This is the visible upper housing of a window cleaning robot, wiped with glass cleaner. Sizes are in mm; z is from the pane, x across and y along from the robot's centre.

- Base: seam at z 41.5, radius 65 about centres at y ±70. Its inner recess has radius 63.8 and is 2.2 deep. Four 2.9 screws come up at (±40, ±87), from seats at z 55.
- Top panel: oval 145.8 x 66.8, 2 thick, underside z 73, with wiring below it.
- Flank grilles: each needs an arched opening from z 47, 79 long and up to z 61 at x 42, growing to 141 long and z 78 at x 64. 2.2 screws at (±36.5, ±45) meet lugs whose tops are at z 59.
- Power socket: M8 nose with flats 7.2 apart. Its upright plug must stay within 72 of (0, 73).
- Fan housing below reaches z 68.2.
- Top no higher than z 85.

The shell is a cover that people see, so I mould it in white ABS in a polished cavity, with walls of about 2.5 mm. It draws in at the waist and closes in a shallow crown at z 74.5.

A tongue 2 mm deep drops into the base's recess with 0.2 mm of play and locates the seam. Four bosses reach down to the screw seats, so no screw shows on top. Smaller bosses end at z 59 for the grille lugs.

The crown has a recess for the panel, with a ledge about 4 mm wide for adhesive tape. A notch beside the panel lets a blade lift it.

The flank openings face sideways, so each needs a slide in the mould. The socket stands at (54.4, 83.8) on a 2 mm floor in an open niche, which keeps the plug inside the mop's circle. Flats in its hole stop it turning when the plug's nut is tightened.

The part in build123d (millimetres):

```python
"""Shell."""

import math
from build123d import *

DRAFT = 0.6  # degrees, on ribs, bosses and inner walls
BOTH_ENDS = [Rot(0, 0, 0), Rot(0, 0, 180)]  # as drawn, and turned half round for the opposite flank
BASE_HALF = 70
SEAM_Z = 41.5
TONGUE_Z = 39.5
TONGUE_R = 63.6
SHELL_SIDE = [(SEAM_Z, 65, 70, 65), (42.6, 64.9, 70, 64.9), (46, 62, 69, 62), (65.5, 55, 65.5, 42.5), (69.2, 51, 58.5, 40.5)]
SHELL_CROWN = [SHELL_SIDE[-1], (72.3, 42.5, 49.3, 37.3), (74.5, 34.4, 39.5, 34.4)]
ROOM_SIDE = [(38, 62.5, 70, 62.5), (42, 62.3, 70, 62.3), (45.2, 59.7, 69, 59.6), (64.1, 52.8, 65.3, 40.3), (66.9, 49.8, 58.3, 38.7)]
ROOM_CROWN = [ROOM_SIDE[-1], (69.4, 43, 50.5, 36), (71, 37, 43.5, 34)]
SCOOP = [(42, 47, 35.5, 4.2, 61), (64, 46.6, 61, 9.7, 78)]
EAR_AT = (36.5, 45)
EAR_Z = (57, 59)
SOCKET_AT, SOCKET_Z, SOCKET_THREAD, SOCKET_FLATS = (54.4, 83.8), (42.5, 44.5), 8, 7.2
NICHE_R, NICHE_TURN, NICHE_FLARE, NICHE_WALL = 6, 20, 20, 1.9  # the plug stands upright in it, inside the mop's outline
PANEL_R, PANEL_HALF, PANEL_Z, TOP_Z = 33.4, 39.5, 73, 75
LEDGE_R, PANEL_GATE_Y = 29.5, -10
NOTCH_W, NOTCH_GAP = 7, 0.55  # beside a cover's gate: room for its stub, and for a blade to lift the cover
BOSS_R = 3.1
PILOT = 2.4
SMALL_BOSS_R = 2.3
SMALL_PILOT = 1.8
SHELL_SCREWS = [(-40, 87), (40, 87)]
WELL_Z = (53, 55)


def post(z0, z1, r, draft=DRAFT, mode=Mode.ADD):
    """A round boss or hole at the current places: r at z0, narrowing toward z1."""
    tip = r - abs(z1 - z0) * math.tan(math.radians(draft))
    with Locations((0, 0, (z0 + z1) / 2)):
        if draft:
            Cone(*((r, tip) if z1 > z0 else (tip, r)), abs(z1 - z0), mode=mode)
        else:
            Cylinder(r, abs(z1 - z0), mode=mode)


def hole(z0, z1, d, draft=0):
    post(z0, z1, d / 2, draft, Mode.SUBTRACT)


def raise_from(sketch, z0, z1, draft=DRAFT, mode=Mode.ADD):
    """Extrudes a plan from z0, narrowing toward z1."""
    faces = [Pos(0, 0, z0) * (face if face.normal_at().Z * (z1 - z0) > 0 else -face) for face in sketch.faces()]
    return extrude(faces, abs(z1 - z0), taper=draft, mode=mode)


def drafted(plan, grow, z0, z1, draft=DRAFT, mode=Mode.ADD):
    """The same for a plan that is a function of its own offset."""
    lean = abs(z1 - z0) * math.tan(math.radians(draft))
    return loft([Pos(0, 0, z0) * plan(grow), Pos(0, 0, z1) * plan(grow - lean)], ruled=True, mode=mode)


def span(xs, ys, radius=0, mode=Mode.ADD):
    """A rectangle between two x and two y, in the current sketch."""
    with Locations((sum(xs) / 2, sum(ys) / 2)):
        size = abs(xs[1] - xs[0]), abs(ys[1] - ys[0])
        RectangleRounded(*size, radius, mode=mode) if radius else Rectangle(*size, mode=mode)


def patch(xs, ys, radius=0, places=(Pos(),)):
    with BuildSketch() as plan:
        with Locations(*places):
            span(xs, ys, radius)
    return plan.sketch


def oval(half, r, z=0, x=0):
    with BuildSketch(Plane.XY.offset(z)) as plan:
        with Locations((x, 0)):
            SlotCenterToCenter(2 * half, 2 * r, rotation=90)
    return plan.sketch


def notch(edge, y):
    return patch((edge - 1, edge + NOTCH_GAP), (y - NOTCH_W / 2, y + NOTCH_W / 2), 0.4)


def at_both_ends(points):
    return [(s * x, s * y) for s in (1, -1) for x, y in points]


def crease(z, r, half, waist):
    """One crease of the shell: two half circles, and flanks that draw in to the waist."""
    edges = []
    for s in (1, -1):
        edges.append(Edge.make_three_point_arc((s * r, s * half, z), (0, s * (half + r), z), (-s * r, s * half, z)))
        edges.append(Edge.make_spline([(-s * r, s * half, z), (-s * waist, 0, z), (-s * r, -s * half, z)], [(0, -s * half, 0)] * 3, parameters=[0, 1, 2], scale=False))
    return Face(Wire(edges))


def lens(x, floor, half, r, top):
    """One section of the scoop: a straight floor, round ends and an arch."""
    angle = math.radians(62)
    foot, tip = Vector(x, half, floor), Vector(x, half + r, floor + r)
    shoulder = Vector(x, half + r * math.cos(angle), floor + r + r * math.sin(angle))
    other = lambda p: Vector(p.X, -p.Y, p.Z)
    ways = [(0, -math.sin(angle), math.cos(angle)), (0, -1, 0), (0, -math.sin(angle), -math.cos(angle))]
    return Face(Wire([Edge.make_line(other(foot), foot), Edge.make_three_point_arc(foot, tip, shoulder),
                      Edge.make_spline([shoulder, (x, 0, top), other(shoulder)], ways), Edge.make_three_point_arc(other(shoulder), other(tip), other(foot))]))


def shell_body(side, crown, shrink=0.0):
    with BuildPart() as body:
        loft([crease(z, r - shrink, half, waist - shrink) for z, r, half, waist in side], ruled=True)
        loft([crease(z, r - shrink, half, waist - shrink) for z, r, half, waist in crown])
    return body.part


def scoop_body(rows):
    with BuildPart() as body:
        loft([lens(*row) for row in rows], ruled=True)
    return body.part


def niche_plan(grow=0.0):
    r, flare = NICHE_R + grow, math.radians(NICHE_FLARE)
    x, y = -r * math.sin(flare), r * math.cos(flare)
    with BuildSketch() as plan:
        with Locations(Location(SOCKET_AT, NICHE_TURN)):
            Circle(r)
            Polygon((x, -y), (x + 18, -y - 18 * math.tan(flare)), (x + 18, y + 18 * math.tan(flare)), (x, y), align=None)
    return plan.sketch


def socket_section(play=0.0):
    with BuildSketch() as plan:
        Circle(SOCKET_THREAD / 2 + play)
        Rectangle(SOCKET_FLATS + 2 * play, 2 * SOCKET_THREAD, mode=Mode.INTERSECT)
    return plan.sketch


with BuildPart() as bosses:
    with Locations(*at_both_ends(SHELL_SCREWS)):
        post(68, WELL_Z[1], BOSS_R + 0.14)
        hole(WELL_Z[1], 66.5, PILOT, DRAFT)
    with Locations(*at_both_ends([EAR_AT, (-EAR_AT[0], EAR_AT[1])])):
        post(72, EAR_Z[1], SMALL_BOSS_R + 0.1)
        hole(EAR_Z[1], 70, SMALL_PILOT, DRAFT)
    drafted(niche_plan, NICHE_WALL + 0.5, 70, SOCKET_Z[0], 1)
with BuildPart() as shell:
    add(shell_body(SHELL_SIDE, SHELL_CROWN))
    raise_from(oval(BASE_HALF, TONGUE_R), SEAM_Z, TONGUE_Z, 0)
    add(shell_body(ROOM_SIDE, ROOM_CROWN) - bosses.part, mode=Mode.SUBTRACT)
    with Locations(*BOTH_ENDS):
        add(scoop_body(SCOOP), mode=Mode.SUBTRACT)
    drafted(niche_plan, 0.45, 70, SOCKET_Z[1], 1, Mode.SUBTRACT)
    raise_from(Pos(SOCKET_AT) * socket_section(0.1), *SOCKET_Z, 0, Mode.SUBTRACT)  # its flats keep the socket from turning
    raise_from(oval(PANEL_HALF, PANEL_R + 0.15), PANEL_Z, TOP_Z, 0, Mode.SUBTRACT)
    raise_from(notch(PANEL_R, PANEL_GATE_Y), PANEL_Z, TOP_Z, 0, Mode.SUBTRACT)
    raise_from(oval(PANEL_HALF, LEDGE_R), PANEL_Z - 3, PANEL_Z, 0, Mode.SUBTRACT)

result = shell.part
```
